The front of the microscope's arm has a finger window, in which a small lever switches between visible and infrared light. We need a panel to finish the floor of that window.

The window is 50 mm wide and 24 mm high, with 2 mm corner radii and a flat floor. Measured from its centre, the lever's 5 mm stem comes through the floor 2 mm below the middle and travels 15 mm to each side. The stem must never touch the panel. The lever itself is 10 x 9 mm, and its back runs 2 mm in front of the floor.

The panel carries no load except a stray fingertip, and the floor backs it everywhere. It is in full view, so the dark slot behind it should not stand out. It gets wiped with isopropanol. One per microscope, 100 a year.

This is a flat cover with one slot, so it is laser-cut from 1.5 mm aluminium sheet. At 100 a year that needs no tool. Black anodising stands up to isopropanol and makes the slot hard to see.

- **Thickness:** the lever's back runs 2 mm from the floor, so a 1.5 mm sheet leaves 0.5 mm for it to pass. The floor carries the panel, which therefore needs no stiffness of its own and can be glued down flat, with no screw heads in the lever's way.
- **Outline:** 49.6 x 23.6 mm with 2 mm corners, which leaves 0.2 mm to the window on each side.
- **Slot:** 6 mm wide and 37 mm long, 2 mm below the centre. The stem sweeps 30 + 5 = 35 mm, so it keeps 1 mm at each end and 0.5 mm above and below. The selector then stops on its own end stops and never on the panel.

CAD program (OpenSCAD, mm):

```openscad
// Selector panel.

$fn = 96;

eps = 0.01;

GAP = 0.2;  // round a cover in its rebate
SHEET_T = 1.5;
WINDOW_SIZE = [50, 24];
WINDOW_Z = 6.5;
SELECTOR_TRAVEL = 30;
SELECTOR_Z = 4.5;
SELECTOR_WAY = 6;
CORNER_R = 2;

// A centred rectangle with corners of radius r.
module oblong(size, r) {
    offset(r = r)
        square([size[0] - 2 * r, size[1] - 2 * r], center = true);
}

// A round-ended slot from one centre to another.
module slot(width, a, b) {
    hull()
        for (p = [a, b])
            translate(p)
                circle(d = width);
}

difference() {
    linear_extrude(height = SHEET_T)
        oblong([WINDOW_SIZE[0] - 2 * GAP, WINDOW_SIZE[1] - 2 * GAP], CORNER_R);

    translate([0, 0, -eps])
        linear_extrude(height = SHEET_T + 2 * eps)
            slot(SELECTOR_WAY,
                 [-(SELECTOR_TRAVEL + 1) / 2, SELECTOR_Z - WINDOW_Z],
                 [(SELECTOR_TRAVEL + 1) / 2, SELECTOR_Z - WINDOW_Z]);
}
```
